- Keeps a 9 kg battery in place on the floor plate of a mobile robot, even if the robot is tipped over in transport (90 N in any direction).
- Datum: centre of the battery's footprint, on the floor plate.
- Battery: 300 long, 200 wide, 145 mm high. At both ends a handle stands out 24 mm, at heights 70 to 84. At one end a plug stands out 12 mm, at heights 96 to 112. All must stay reachable.
- Foam strips 6 mm thick go between battery and hood, squeezed to 4 mm.
- Floor plate: four M5 threads at ±110 lengthwise and ±118 across.
- Room: suspension arms at ±147 across, a shaft 185 mm from the datum beyond one end, and a deck 269 mm up.
- The battery is changed in service with a hand tool. 200 a year.

Straps would need tensioning and let the pack creep, so I fold a cover from one 1.5 mm aluminium sheet. Laser cutting and bending need no tooling at 200 a year.

Inside it measures 308 by 208 by 149 mm, which leaves the 4 mm for foam at the top and sides. The two long sides run down to the floor and turn outward into feet, each with two 5.5 mm holes for the M5 screws.

The ends must stay open for handles and plug, yet stop the battery sliding out. A lip folded down from the top does both: its lower edge is about 116 mm up, just clear of the plug at 112.

Sides and lips stop 3 mm short of each other's inner faces. The corners are therefore open, the bends do not collide and nothing needs welding.

The part in build123d (millimetres):

```python
"""Battery hood."""

import math
from build123d import *

BATTERY, HOOD_T, HOOD_FOOT, HOOD_LIP = (300, 200, 145), 1.5, 22, 34
HOOD_ROOM = 4
HOOD_SCREWS = [(x, y) for x in (-110, 110) for y in (-118, 118)]
CLEAR = {2: 2.4, 2.5: 2.9, 3: 3.4, 4: 4.5, 5: 5.5, 6: 6.6, 8: 9, 12: 13}
Z = Vector(0, 0, 1)
ADD = Mode.ADD
CUT = Mode.SUBTRACT
SIDE_VIEW = Plane((0, 0, 0), (1, 0, 0), (0, -1, 0))  # u = x, v = z, depth = -y


def seat(point, way=Z, across=None):
    """A place whose z points out of the work."""
    return Location(Plane(origin=Vector(point), x_dir=across, z_dir=Vector(way)))


def border(corners):
    """A closed wire through (u, v), or (u, v, radius), or (u, v, -chamfer)."""
    points, turns = [Vector(c[0], c[1]) for c in corners], []
    for k, (p, c) in enumerate(zip(points, corners)):
        r = c[2] if len(c) > 2 else 0
        u, v = (points[k - 1] - p).normalized(), (points[(k + 1) % len(points)] - p).normalized()
        half = math.radians(u.get_angle(v)) / 2
        run = r / math.tan(half) if r > 0 else -r
        a, b = p + u * run, p + v * run
        turns.append((a, b, [Edge.make_three_point_arc(a, p + (u + v).normalized() * (r / math.sin(half) - r), b)] if r > 0 else [Edge.make_line(a, b)] if r else []))
    return Wire([e for (_, b, turn), (a, _, _) in zip(turns, turns[1:] + turns[:1]) for e in (*turn, Edge.make_line(b, a))])


def prism(outline, start, end, plane=Plane.XY, mode=ADD):
    face = Face(border(outline)) if isinstance(outline, list) else outline
    extrude(plane.offset(start) * face, end - start, dir=plane.z_dir, mode=mode)


def rod(d, start, end, at=Location(), mode=ADD):
    with Locations(*(p * Pos(0, 0, (start + end) / 2) for p in (at if isinstance(at, list) else [at]))):
        Cylinder(d / 2, abs(end - start), mode=mode)


def holes(seats, d, depth, above=0.5):
    rod(d, above, -depth, list(seats), CUT)


def on_face(points, z, way=Z):
    return [seat((x, y, z), way) for x, y in points]


def bend_radius(t):
    return t if t < 3 else t + 1


def folded(line, t, start, end, plane):
    """Sheet of thickness t, bent at the corners of its middle line."""
    points = [Vector(*p) for p in line]
    ways = [(b - a).normalized() for a, b in zip(points, points[1:])]
    edges = []
    for side in (1, -1):
        edges.append([])
        for p, a, b in zip(points, ways[:1] + ways, ways + ways[-1:]):
            q, turn = p + Z.cross(a + b) * (side * t / 2 / (1 + a.dot(b))), a.cross(b).Z * side
            edges[-1].append((q.X, q.Y, 0 if abs(turn) < 1e-6 else bend_radius(t) + t * (turn < 0)))
    prism(edges[0] + edges[1][::-1], start, end, plane)


HOOD_INSIDE = (BATTERY[0] / 2 + HOOD_ROOM, BATTERY[1] / 2 + HOOD_ROOM, BATTERY[2] + HOOD_ROOM)

t = HOOD_T
x, y, z = (c + t / 2 for c in HOOD_INSIDE)
with BuildPart() as hood:
    folded([(-y - HOOD_FOOT, t / 2), (-y, t / 2), (-y, z), (y, z), (y, t / 2), (y + HOOD_FOOT, t / 2)], t, -x + 2.5 * t, x - 2.5 * t, Plane.YZ)
    folded([(-x, z - HOOD_LIP), (-x, z), (x, z), (x, z - HOOD_LIP)], t, -y + 2.5 * t, y - 2.5 * t, SIDE_VIEW)
    holes(on_face(HOOD_SCREWS, t), CLEAR[5], t)

result = hood.part
```
